- Closes the upper side of an aircraft's tail where a level panel meets one that slopes down at 35°.
- Datum: the line where the two panels' middle planes cross.
- Both panels end 45 from that line, measured along each.
- There they have the same section: 480 chord, symmetrical NACA four-digit, 56 thick, with each face then raised by 1.33 × √(share of the chord behind the nose). That leaves a trailing edge 2.66 thick, and makes the section 57.5 thick in all. Their skins are 1.21 thick, and the outer surface should run on without a step.
- A rib 9.53 thick is centred under each joint, and half its edge is free to carry this part. The edge lies 1.39 under the panels' outer surface, and parallel to it.
- A separate piece closes the underside; the two meet at the leading and trailing edges.
- Load: air only; a metal frame inside carries the tail.
- Outdoors, painted black. 24 a year.

The surface curves round the aerofoil and round the corner at once. For 24 a year I print it in PA12 rather than make a press tool for so small a shell. It is sanded and painted to match the panels.

The shape is the panels' own upper section, swept round an arc. An arc that leaves both panels smoothly 45 mm from the corner has a radius of 45 / tan 17.5° = 143 mm at the middle plane. The sweep is made of short facets that turn by less than 6° from one to the next, which sanding blends.

The wall is 1.21 mm, the same as the skins, so both faces line up: the outside is flush, and at the joint the inside lies over the ribs at the same glue depth, 0.18 mm. It rests on almost 5 mm of rib at each end and is bonded there. So the first 5 mm at each end run on level with the panel, and the glue is 0.18 mm deep right across the rib. A facet that began at the joint would dip 2.9°, which takes 0.24 mm over that width, and the shell would cut 0.06 mm into the rib's free edge. The lower piece bends from the joint on, so near it the edges of the two pieces stand up to 0.25 mm further apart; filler closes that before the sanding. A gap of about 0.17 mm at each joint keeps it off the panels' skins.

CAD program (FreeCAD, mm):

```python
"""Upper corner fairing. The tail's section swept round the corner between two panels.

y runs forward along the line where the panels' middle planes cross, with the trailing edge at y = -4005.
z halves the corner, so each panel slopes down from it at 17.5 degrees to x.
"""

import math
import FreeCAD as App
import Part
from FreeCAD import Vector

SKIN = 1.21
BOND = 0.12  # glue line
SEAM = 0.085  # half the gap where two skins butt
TAIL_SLOPE = 35  # the panels' slope
CORNER = 45  # the corner fairing reaches so far along each panel
LAND = 5  # each end runs on level with its panel so far, to lie evenly on the rib
TOP_TE, TOP_SECTION = -4005, (480, 56)
TE_THICK = 2 * (SKIN + BOND)
BREAKS, POINTS = 24, 3

radius = CORNER / math.tan(math.radians(TAIL_SLOPE / 2))


def foil(u):
    """The share of the chord behind the nose, and the half thickness there, of a NACA four-digit section."""
    x = u * u
    return x, math.copysign(1, u) * 5 * (0.2969 * abs(u) - 0.126 * x - 0.3516 * x**2 + 0.2843 * x**3 - 0.1036 * x**4)


def point(u):
    """The section's surface, from the nose (0) over it to the trailing edge (1)."""
    chord, thick = TOP_SECTION
    x, half = foil(u)
    return Vector(0, TOP_TE + chord * (1 - x), radius + half * thick + u * TE_THICK / 2)


def inside(u, depth):
    """The point that lies depth under the surface, within its section."""
    out = (point(u + 1e-5) - point(u - 1e-5)).cross(Vector(1, 0, 0))
    return point(u) - out * (depth / out.Length)


def curves(depth):
    us = [k / BREAKS for k in range(BREAKS + 1)]
    shares = [0.4 * k / POINTS + 0.3 * (1 - math.cos(math.pi * k / POINTS)) for k in range(POINTS + 1)]
    edges = []
    for a, b in zip(us, us[1:]):
        row = [a + (b - a) * f for f in shares]
        spline = Part.BSplineCurve()
        spline.interpolate(Points=[inside(u, depth) for u in row], Parameters=row)
        edges.append(spline.toShape())
    return edges


def wall(thick=SKIN):
    outer, inner = curves(0), curves(thick)
    tail = Part.makeLine(inside(1, 0), inside(1, thick))
    nose = Part.makeLine(inside(0, thick), inside(0, 0))
    return Part.Wire([*outer, tail, *inner[::-1], nose])


def shift(x, z):
    return App.Placement(Vector(x, 0, z), App.Rotation())


def turn(angle):
    return App.Placement(Vector(0, 0, 0), App.Rotation(Vector(0, 1, 0), angle))


half = TAIL_SLOPE / 2 - math.degrees(SEAM / radius)
centre = shift(0, -radius / math.cos(math.radians(TAIL_SLOPE / 2)))
section = wall()
first, *middle, last = [centre * turn(half * k / 3) for k in range(-3, 4)]
places = [first, first * shift(LAND, 0), *middle, last * shift(-LAND, 0), last]
fairing = Part.makeLoft([section.transformed(place.toMatrix()) for place in places], True, True)

result = fairing
Part.show(result)
```
